- Spacer between a prosthetic hand and its turning wrist; visible, white.
- Datum: the wrist flange's front face, on the wrist's axis.
- Flange: aluminium, 45 mm in diameter, with a pilot 13.9 mm in diameter that stands 2 mm forward.
- Hand: its flat nylon cuff, about 41 × 40 mm, lies 13 mm forward. In it is a round recess, 31.2 mm across and 1.7 mm deep.
- Three M3 screws pass from the hand into the flange, at 11 mm radius and 120° apart.
- Leads with plugs up to 10 mm pass along the axis.
- Load: 200 N across the palm, 87 mm ahead of the flange, or 17.4 N m; torque 2.1 N m.
- 240 a year.

The neck has to keep two parts in line and carry bending, at little mass near the far end of an arm. It is a short drum of 37 mm diameter, hollowed from the flange side.

An outer wall of 3 mm does the work. Its chamfer leaves a ring of 35 / 31 mm at the flange, which sees 17.4 N m × 17.5 / 28,300 mm⁴ = 11 MPa while the screws keep the joint shut. The wall can press on its neighbours but not pull: if the joint opens, a screw on the pulled side takes about 17.4 N m / (11 + 17.5 mm) = 610 N, or 120 MPa on the 5.03 mm² of an M3, which it bears. Three spokes, 8 mm wide, surround the screws. The pilot ends 0.2 mm short of the recess's bottom, so tightening presses the hand onto the outer wall, and onto the spokes only once the cuff has given by that much.

A pilot of 31 mm enters the hand's recess by 1.5 mm. The 14 mm bore fits over the flange's pilot and lets the plugs through. Both ends are thus centred without the screws, whose holes have 0.4 mm of play.

PA12 printed from powder makes the pockets at no extra cost. The piece is then smoothed and painted. Printing holds only some ±0.2 mm, and paint would fill the 0.1 mm between the bore and the flange's pilot. So the bore is printed 0.3 mm under and reamed to 14 mm, the 31 mm pilot is printed 0.4 mm over and dressed until it just enters the recess, and both are kept free of paint.

CAD program (build123d, mm):

```python
"""Wrist neck. x runs along the wrist's axis, away from the hand; the flange's front face lies at x = -28.
Sizes are as finished: the bore is printed 0.3 under, and the 31 mm pilot 0.4 over."""

import math
from build123d import *

LEAD_IN = 0.3  # the chamfer where a piece enters
NECK_X = (-41, -28)
NECK_D = 37
NECK_BORE = 14
WRIST_SCREW_R, WRIST_SCREW_ANGLES = 11, (30, 150, 270)
NECK_POCKET, NECK_SPOKE, NECK_FLOOR = (8.5, 15.5), 8, 1  # the neck is hollow between its screws: radii, the spoke round a screw, and the floor
ADD = Mode.ADD
CUT = Mode.SUBTRACT


def polar(radius, angle, about=(0, 0)):
    return about[0] + radius * math.cos(math.radians(angle)), about[1] + radius * math.sin(math.radians(angle))


def cylinder(d, start, end, at=Location()):
    way = Vector(end) - Vector(start)
    return at * Solid.make_cylinder(d / 2, way.length, Plane(start, z_dir=way))


def rod(d, start, end, mode=ADD, at=Location()):
    add(cylinder(d, start, end, at), mode=mode)


def bar(a, b, width, mode=ADD):
    with Locations(((a[0] + b[0]) / 2, (a[1] + b[1]) / 2)):
        SlotCenterToCenter(math.dist(a, b), width, rotation=math.degrees(math.atan2(b[1] - a[1], b[0] - a[0])), mode=mode)


WRIST_SCREWS = [polar(WRIST_SCREW_R, a) for a in WRIST_SCREW_ANGLES]  # y and z on the hand

with BuildPart() as part:
    rod(NECK_D, (NECK_X[0], 0, 0), (NECK_X[1], 0, 0))
    chamfer(part.edges().sort_by(Axis.X)[-1], 1)
    rod(NECK_D - 6, (NECK_X[0] - 1.5, 0, 0), (NECK_X[0], 0, 0))  # pilot in the cuff
    chamfer(part.edges().sort_by(Axis.X)[0], 2 * LEAD_IN)
    rod(NECK_BORE, (NECK_X[0] - 2, 0, 0), (NECK_X[1], 0, 0), CUT)
    chamfer(part.faces().sort_by(Axis.X)[-1].inner_wires()[0].edges(), LEAD_IN)
    with BuildSketch(Plane.YZ.offset(NECK_X[0] + NECK_FLOOR)) as pockets:
        Circle(NECK_POCKET[1])
        Circle(NECK_POCKET[0], mode=CUT)
        for angle in WRIST_SCREW_ANGLES:
            bar((0, 0), polar(NECK_D / 2, angle), NECK_SPOKE, CUT)
        fillet(pockets.vertices(), 1.5)
    extrude(amount=NECK_X[1] - NECK_X[0], mode=CUT)
    for y, z in WRIST_SCREWS:
        rod(3.4, (NECK_X[0] - 2, y, z), (NECK_X[1], y, z), CUT)

result = part.part
```
